I need the driven nut for a coffee machine's brewing piston. It turns on the spot and moves a stainless Tr12 x 2 spindle through its centre.

Heights are from the steel plate it bears on, which has a 12.6 mm hole. A floor 24.6 mm above the plate traps it; a collar there, 17.6 mm bore and 3 mm deep, can steady it. It is driven by a steel pinion, module 1, 17 teeth, 33 mm off the axis, with teeth from height 1 to 11. Four 12 mm posts stand at 25 by 29 mm from the axis. While it turns, it pushes 150 N, with at most 840 N mm on it. Standing still, it must hold 2.2 kN toward the plate. Food grease is allowed, and the spindle carries water at 90 °C. We have no unscrewing moulds. Two per machine: 40,000 a year.

The centre distance fixes the gear: 2 x 33 - 17 = 49 teeth. Acetal runs well against the steel pinion and the stainless spindle, and moulds accurately. The bore is cored plain, then drilled and tapped, since the thread can't be unscrewed from a mould.

The holding load decides the rest. The thrust face is 24 mm across, so 2.2 kN over 328 mm² gives 6.7 MPa. The nut is 24 mm long, which puts 12 turns of thread in mesh at about 5 MPa and leaves 0.6 mm of end play under the floor.

The teeth are 7.5 mm wide and start 1 mm above the plate, so only the thrust face rubs. The 840 N mm makes just 34 N at the pitch circle. Inside the rim the gear is hollowed to a 3 mm web, to keep the section even. The hub tapers slightly to 17.2 mm at its tip and runs in the collar.

CAD program (CadQuery, mm):

```python
"""Nut gear."""

from math import acos, cos, pi, radians, sin, tan
import cadquery as cq

DRAFT = 0.6
NUT_GEAR = 49
BACKLASH = 0.1
HUB = 24
SPINDLE_D = 12


def teeth(count, z):
    """Involute teeth on their root circle; one points to +y."""
    pitch, base, root = count / 2, count / 2 * cos(radians(20)), count / 2 - 1.25
    involute = lambda r: tan(acos(base / r)) - acos(base / r)
    half = lambda r: (pi / 2 - BACKLASH) / count + involute(pitch) - involute(r)
    flank = [(r * sin(half(r)), r * cos(half(r))) for r in (max(base, root - 0.1), pitch, pitch + 1)]
    mirrored = [(-x, y) for x, y in flank]
    plane = cq.Workplane("XY", origin=(0, 0, z[0]))
    tooth = (
        plane.moveTo(flank[0][0], root - 1)
        .lineTo(*flank[0])
        .threePointArc(flank[1], flank[2])
        .lineTo(*mirrored[2])
        .threePointArc(mirrored[1], mirrored[0])
        .lineTo(mirrored[0][0], root - 1)
        .close()
        .extrude(z[1] - z[0])
        .val()
    )
    ring = (
        cq.Workplane("XY")
        .polarArray(0, 0, 360, count)
        .eachpoint(lambda loc: tooth.moved(loc))
    )
    return plane.circle(root).extrude(z[1] - z[0]).union(ring)


def make_nut_gear():
    pocket = cq.Workplane("XY", origin=(0, 0, 4)).circle(41 / 2 - 4.5 * tan(radians(DRAFT)))
    pocket = pocket.workplane(offset=4.5).circle(41 / 2).loft(ruled=True)
    hub = cq.Workplane("XY", origin=(0, 0, 4)).circle(17.6 / 2).extrude(HUB - 4, taper=DRAFT)
    return (
        teeth(NUT_GEAR, (1, 8.5))
        .cut(pocket)
        .union(cq.Workplane("XY").circle(24 / 2).extrude(1))
        .union(hub)
        .cut(cq.Workplane("XY").circle(SPINDLE_D / 2).extrude(HUB))
    )


result = make_nut_gear()
```
